A robot's shoulder casting is open on one side for cables. Design the part that closes it and carries the arm's second pivot.

Origin: the arm's axis on the casting's open face; x across, z up, y outward. The casting's head has a 55 mm radius, its neck is 72 mm wide. It has M3 threads at (±36, 35) and (±30, −89), and 4 mm dowels at (±50, 0). A ledge at z −99 reaches out to y 20, with M4 threads at x ±17, y 14.

The pivot is a hollow steel stub with a 28 mm pilot. Its 46 mm flange lies inside, with three M3 threads on 38. A shove on the arm can load it with 1.3 kN across its axis. The pivot must line up with the reducer on the casting's far side. The moving arm passes at y 6. We build 1,000 a year.

Only 6 mm separates the casting from the moving arm, so this is a flat sheet: 2 mm DC01 steel. With 1.65 mm button heads on top, 2.35 mm stays free.

The pivot load lies in the plane of the sheet, where it is stiff: the seat's 0.5 mm lead-in leaves 1.5 mm to bear on, so 1,300 N / (28 × 1.5 mm) = 31 MPa, which is little for this steel. The bearing sits outside the sheet and so tilts the stub a little; the 46 mm flange spreads that.

The outline follows the casting's head and neck. At the bottom a foot 46 mm wide is bent outward onto the ledge and takes two M4 screws. Beside the foot the sheet ends 5 mm above the ledge, which frees the bend.

Bending moves holes, so the 28 mm seat and the two dowel holes are finished afterwards in one set-up. The dowel holes are reamed to 4.03 mm, to slide over the pressed pins. Then the plate is painted, with these holes masked.

The model, in build123d:

```python
"""Shoulder plate. Here the arm's axis lies at z = 295 and the casting's open face at y = -36; outward is toward -y."""

import math
from collections import namedtuple
from build123d import *

def ring_of(count, diameter, start=0, about=(0, 0)):
    turns = [math.radians(start + 360 * k / count) for k in range(count)]
    return [(about[0] + diameter / 2 * math.cos(a), about[1] + diameter / 2 * math.sin(a)) for a in turns]


def grid(us, vs):
    return [(u, v) for u in us for v in vs]


def leg(slant, other):
    return math.sqrt(slant ** 2 - other ** 2)


def polar(radius, angle):
    return ring_of(1, 2 * radius, angle)[0]


def sector(size):
    """The outline of a piece of a ring about the origin, between two radii and two angles."""
    def corner(radius, angle, way):
        return (*polar(radius + 0.005, angle + way * math.degrees(math.asin(size.corner / radius))), size.corner)
    near, far = size.inner + size.corner, size.outer - size.corner
    return [corner(near, size.start, 1), corner(far, size.start, 1), (0, 0, size.outer),
            corner(far, size.end, -1), corner(near, size.end, -1), (0, 0, -size.inner)]


SHOULDER_HEIGHT = 295
LEAD_IN = 0.5
PIN_PLAY = 0.03
THREAD_PITCH = {2.5: 0.45, 3: 0.5, 4: 0.7, 5: 0.8}
CLEARANCE = {2.5: 2.9, 3: 3.4, 4: 4.5, 5: 5.5, 8: 9}
SHEET = 2
NECK_HALF = 36
HEAD_R = 55
SHOULDER_NEAR = -36
LEDGE = 196
J2_AXIS = [(0, SHOULDER_HEIGHT)]
PLATE_SCREWS = grid((-30, 30), (206,)) + grid((-36, 36), (SHOULDER_HEIGHT + 35,))
LEDGE_HALF = 23
LEDGE_EDGE = -56
LEDGE_SCREWS = grid((-17, 17), (-50,))
TRUNNION_SCREWS = {"J2": ring_of(3, 38, 90), "J3": [(16, 0), (-5, 15), (-5, -15)]}
PLATE_DOWELS = grid((-50, 50), (SHOULDER_HEIGHT,))


def spot(axis, u, v, w):
    return Vector({"X": (w, u, v), "Y": (u, w, v), "Z": (u, v, w)}[axis])


def seat(axis, point, level, way=1, across=(1, 0)):
    """A place on a face square to the axis; its z points that way along the axis."""
    return Plane(spot(axis, *point, level), x_dir=spot(axis, *across, 0), z_dir=spot(axis, 0, 0, way)).location


def arcs(circles, grow=0):
    """Start, middle, end and signed radius of each arc of an outline."""
    normals = []
    for (u0, v0, r0), (u1, v1, r1) in zip(circles, circles[1:] + circles[:1]):
        normals.append(math.atan2(v1 - v0, u1 - u0) - math.acos((r0 - r1) / math.hypot(u1 - u0, v1 - v0)))
    found = []
    for k, (u, v, r) in enumerate(circles):
        start = normals[k - 1]
        sweep = (normals[k] - start) % math.tau - (r < 0) * math.tau
        found.append((*[(u + (r + grow) * math.cos(start + f * sweep), v + (r + grow) * math.sin(start + f * sweep)) for f in (0, 0.5, 1)],
                      r + grow))
    return found


def sketch(axis, circles, level, grow=0):
    """An outline as a face square to the axis."""
    if len(circles) == 1:
        return Face(Wire.make_circle(circles[0][2] + grow, Plane(seat(axis, circles[0][:2], level))))
    bows, edges = arcs(circles, grow), []
    for bow, following in zip(bows, bows[1:] + bows[:1]):
        edges.append(Edge.make_three_point_arc(*[spot(axis, *p, level) for p in bow[:3]]))
        edges.append(Edge.make_line(spot(axis, *bow[2], level), spot(axis, *following[0], level)))
    return Face(Wire(edges))


def pad(axis, circles, start, end, draft=0, grow=0, mode=Mode.ADD):
    """Extrudes an outline between two levels; with draft it narrows toward the end."""
    if draft:
        narrow = grow - abs(end - start) * math.tan(math.radians(draft))
        return loft([sketch(axis, circles, start, grow), sketch(axis, circles, end, narrow)], ruled=True, mode=mode)
    return extrude(sketch(axis, circles, start, grow), abs(end - start), dir=spot(axis, 0, 0, end - start).normalized(), mode=mode)


def flat_face(axis, points, level=0):
    return Face(Wire.make_polygon([spot(axis, u, v, level) for u, v in points]))


def pegs(axis, points, d, start, end, mode=Mode.ADD):
    with Locations(*[seat(axis, p, (start + end) / 2) for p in points]):
        return Cylinder(d / 2, abs(end - start), mode=mode)


Cut = namedtuple("Cut", "kind axis where top bottom d", defaults=(0,))


def machine(cuts, frame=Location()):
    for cut in cuts:
        way, depth, r = math.copysign(1, cut.top - cut.bottom), abs(cut.top - cut.bottom), cut.d / 2
        if cut.kind == "face":
            pad(cut.axis, [(0, 0, 500)], cut.top + 10 * way, cut.bottom, mode=Mode.SUBTRACT)
        elif cut.kind == "pocket":
            pad(cut.axis, cut.where, cut.top, cut.bottom, mode=Mode.SUBTRACT)
        elif cut.kind == "groove":
            pad(cut.axis, sector(cut.where), cut.top, cut.bottom, mode=Mode.SUBTRACT)
        else:
            wall = [(r + LEAD_IN, 0), (r, -LEAD_IN), (r, -depth)] if cut.kind == "bore" else [(r, 0), (r, -depth)]
            if cut.kind == "tap":
                pitch = THREAD_PITCH[cut.d]
                wall += [(r - pitch / 2, -depth), (r - pitch / 2, -depth - 2 * pitch)]
            tool = Solid.revolve(flat_face("Y", [(0, 0), *wall, (0, wall[-1][1])]), 360, Axis.Z)
            with Locations(*[frame * seat(cut.axis, p, cut.top, way, (0.6, 0.8)) for p in cut.where]):
                add(tool, mode=Mode.SUBTRACT)


def shifted(points, by):
    return [(u + by[0], v + by[1]) for u, v in points]


def folded(axis, line, thickness, start, end):
    """Extrudes the section of a sheet folded along its middle line, with an inside radius of one thickness."""
    points = [Vector(*p) for p in line]
    ways = [(b - a).normalized() for a, b in zip(points, points[1:])]
    lefts = [Vector(-w.Y, w.X) * (thickness / 2) for w in ways]
    shifts = [lefts[0], *((a + b) / (1 + a.dot(b) / a.dot(a)) for a, b in zip(lefts, lefts[1:])), lefts[-1]]
    sides = [[p + s * side for p, s in zip(points, shifts)] for side in (1, -1)]
    section = flat_face(axis, [(p.X, p.Y) for p in sides[0] + sides[1][::-1]], start)
    for k in range(1, len(points) - 1):
        inside = 0 if ways[k - 1].cross(ways[k]).Z > 0 else 1
        for side, radius in ((inside, thickness), (1 - inside, 2 * thickness)):
            corner = spot(axis, sides[side][k].X, sides[side][k].Y, start)
            section = section.fillet_2d(radius, [section.vertices().sort_by_distance(corner)[0]])
    return extrude(section, end - start, dir=spot(axis, 0, 0, 1))


Plate = namedtuple("Plate", "axis outline openings start end cuts", defaults=((),))


def holes(points, d):
    return [[(u, v, d / 2)] for u, v in points]


def plate(shape):
    with BuildPart() as sheet:
        pad(shape.axis, shape.outline, shape.start, shape.end)
        for opening in shape.openings:
            pad(shape.axis, opening, shape.start, shape.end, mode=Mode.SUBTRACT)
        machine(shape.cuts)
    return sheet.part


def keyhole(bottom, neck, head, blend=20, corner=3):
    """The shoulder's side view: a neck that blends into the round head."""
    waist = SHOULDER_HEIGHT - leg(head + blend, neck + blend) - 1
    return [(neck - corner, bottom + corner, corner), (neck + blend, waist, -blend), (0, SHOULDER_HEIGHT, head),
            (-neck - blend, waist, -blend), (corner - neck, bottom + corner, corner)]


SHOULDER_PLATE_LINE = [(SHOULDER_NEAR - SHEET / 2, LEDGE + 10), (SHOULDER_NEAR - SHEET / 2, LEDGE + SHEET / 2),
                       (LEDGE_EDGE, LEDGE + SHEET / 2)]
SHOULDER_PLATE_HEM = LEDGE + 5
SHOULDER_PLATE = Plate("Y", keyhole(SHOULDER_PLATE_HEM, NECK_HALF - 0.5, HEAD_R),
                       [*holes(J2_AXIS, 26), *holes(PLATE_SCREWS + shifted(TRUNNION_SCREWS["J2"], J2_AXIS[0]), CLEARANCE[3])],
                       SHOULDER_NEAR, SHOULDER_NEAR - SHEET,
                       [Cut("bore", "Y", J2_AXIS, SHOULDER_NEAR, SHOULDER_NEAR - SHEET - 0.5, 28),
                        Cut("ream", "Y", PLATE_DOWELS, SHOULDER_NEAR, SHOULDER_NEAR - SHEET - 0.5, 4 + PIN_PLAY)])

with BuildPart() as cover:
    add(plate(SHOULDER_PLATE))
    folded("X", SHOULDER_PLATE_LINE, SHEET, -LEDGE_HALF, LEDGE_HALF)
    pegs("Z", LEDGE_SCREWS, CLEARANCE[4], LEDGE, LEDGE + SHEET, Mode.SUBTRACT)

result = cover.part
```
